On top of the motor's frame we need a housing that carries the upright power connector and gives its wires room to bend.

Take the connector's axis as datum, forward positive, heights from the frame's flat top. The connector has a 41 mm square flange, a 31 mm round back and four screw holes on a 31.8 square. Its solder cups and sleeves reach 13 mm below the flange. Four long M3 screws run through flange and housing into the frame. Their tapped holes open into the frame's inside, and a coating on the screws seals the threads. Two 3 mm pins stand 5.5 mm out of the frame at 23.5, ±16.5 across.

Three phase leads rise through a window 22 wide, from -18 to -8. An earth lug sits at 21, 7 off centre.

End no further back than -23, and put the flange no higher than 35. The housing is part of the earth path and must seal to IP65. It carries only the screws' clamp and plug handling. 12,000 a year.

It must conduct, seal and hold a connector, so a metal shell is the plain answer: A380, die-cast, then milled on foot and top.

The height is 24.7 mm. With the sleeves reaching down 13 mm, 11.7 mm remains for the leads to turn. The foot is 42 × 52.5 mm and longer in front, where the earth lug and pins lie; the front slopes back towards the connector.

Walls are about 3.6 mm, and thicker halfway up the sloping front. The inside narrows round the four screws, so solid metal carries their clamp down to the foot.

Both joints meet metal to metal, with the seal in a recess. The foot has a 1.1 mm rim round a recess 1.55 mm deep for a 2 mm gasket. The top has a 38 mm recess, 1.5 mm deep, for a 2 mm O-ring. The rims set the squeeze and carry the earth, so these faces stay unpainted. The pin holes are blind, 6.5 mm deep, and open no leak. The screw holes pass outside the O-ring, so water can run down them; the gasket closes round each at the foot, and the coated threads keep it out of the frame.

The part in FreeCAD (millimetres):

```python
"""Power box."""

import math

import FreeCAD as App
import Part
from FreeCAD import Vector

DRAFT = 1  # outside of castings and mouldings
CORE_DRAFT = 3  # default angle of lean(), not used here: the sides of this core lean about 2.2
STOCK = 0.5  # machining stock on castings
FILLET = 1.5
BLEND = 1  # outside edges of castings and mouldings
CLEAR = {2: 2.2, 3: 3.4, 4: 4.5}
FRAME = 99
GLAND = 1.5
BOX_H, BOX_WALL, BOX_HOLE = 24.7, 3.6, 32
BOX_PAD, BOX_PAD_H = 40.4, 0.8
BOX_ROWS = ((42, 30.5, 22), (41.5, 29.2, 21.6), (41, 25.5, 21.2))  # foot, middle, top: width, length before and behind the receptacle
BOX_ROOF_ROW, BOX_BOSS = (40.4, 26.5, 21.1), 3.4
BOX_RIM = 1.1
BOX_RIM_R = 3.2
GASKET_GAP = 1.55
POWER_RING = (34, 2)  # O-ring under the receptacle
POWER_GLAND_D = POWER_RING[0] + 2 * POWER_RING[1]
BOX_PINS, BOX_PIN = ((16.5, 23.5), (-16.5, 23.5)), (3, 10, 0.6)  # ISO 8752; they locate the box and hold it while it is wired
BOX_PIN_DEPTHS = (4.5, 6.5)  # holes in frame and box
POWER = dict(holes=31.8)  # MS3102A22-23P


def corners(across, along):
    return [(a * across / 2, b * along / 2) for a, b in ((1, 1), (-1, 1), (-1, -1), (1, -1))]


def lean(depth, angle=CORE_DRAFT):
    return depth * math.tan(math.radians(angle))


POWER_SCREWS = corners(POWER["holes"], POWER["holes"])


def outline(points, z):
    """A closed wire with square corners at height z; the third number of a point rounds that corner."""
    arcs = []
    for i, (x, y, r) in enumerate(points):
        corner = Vector(x, y, z)
        before = Vector(*points[i - 1][:2], z) - corner
        after = Vector(*points[(i + 1) % len(points)][:2], z) - corner
        before.normalize()
        after.normalize()
        middle = corner + (before + after) * (r * (1 - math.sqrt(0.5)))
        arcs.append((corner + before * r, middle, corner + after * r))
    edges = []
    for i, arc in enumerate(arcs):
        edges.append(Part.Arc(*arc).toShape())
        edges.append(Part.LineSegment(arc[2], arcs[(i + 1) % len(arcs)][0]).toShape())
    return Part.Wire(edges)


def box_section(z, row, inset=0, radius=2.5):
    wide, before, behind = row
    middle = (before - behind) / 2
    return outline([(x, y + middle, radius) for x, y in corners(wide - 2 * inset, before + behind - 2 * inset)], z)


def box_room(z, row, boss):
    """The room in the power box, between the bosses of its four screws."""
    wide, before, behind = row
    side, inner = wide / 2 - BOX_WALL, POWER["holes"] / 2 - boss
    half = [(inner, BOX_WALL - behind, FILLET), (inner, -inner, 3), (side, -inner, FILLET), (side, inner, FILLET), (inner, inner, 3), (inner, before - BOX_WALL, FILLET)]
    return outline(half + [(-x, y, r) for x, y, r in half[::-1]], z)


BOX_SHOULDER = BOX_H - BOX_PAD_H
BOX_ROOF = BOX_H - BOX_WALL - 0.4


def box_core():
    return Part.makeLoft([box_room(-STOCK, BOX_ROWS[0], BOX_BOSS), box_room(BOX_ROOF, BOX_ROOF_ROW, BOX_BOSS + lean(BOX_ROOF, 2.2))], True, True)


def box_pad():
    z, height = BOX_SHOULDER - BLEND, BLEND + BOX_PAD_H + STOCK
    inset = lean(height, 2 * DRAFT)
    foot = outline([(x, y, 4) for x, y in corners(BOX_PAD, BOX_PAD)], z)
    top = outline([(x, y, 4 - inset) for x, y in corners(BOX_PAD - 2 * inset, BOX_PAD - 2 * inset)], z + height)
    return Part.makeLoft([foot, top], True, True)


def box_casting():
    casting = Part.makeLoft([box_section(z, row) for z, row in zip((-STOCK, BOX_SHOULDER / 2, BOX_SHOULDER), BOX_ROWS)], True, False)
    casting = casting.makeFillet(BLEND, [e for e in casting.Edges if e.CenterOfMass.z > BOX_SHOULDER - 0.01])
    casting = casting.fuse(box_pad()).removeSplitter()
    casting = casting.cut(box_core())
    return casting.cut(Part.makeCone(BOX_HOLE / 2, BOX_HOLE / 2 + 0.35, BOX_H + STOCK - BOX_ROOF, Vector(0, 0, BOX_ROOF)))


box = box_casting().common(Part.makeBox(FRAME, FRAME, BOX_H, Vector(-FRAME / 2, -FRAME / 2, 0)))
box = box.cut(Part.Face(box_section(0, BOX_ROWS[0], BOX_RIM, BOX_RIM_R)).extrude(Vector(0, 0, GASKET_GAP)))
box = box.cut(Part.makeCylinder(POWER_GLAND_D / 2, GLAND, Vector(0, 0, BOX_H - GLAND)))
for x, y in POWER_SCREWS:
    box = box.cut(Part.makeCylinder(CLEAR[3] / 2, BOX_H + 2, Vector(x, y, -1)))
for x, y in BOX_PINS:
    box = box.cut(Part.makeCylinder(BOX_PIN[0] / 2, BOX_PIN_DEPTHS[1], Vector(x, y, 0)))

result = box.removeSplitter()
Part.show(result)
```
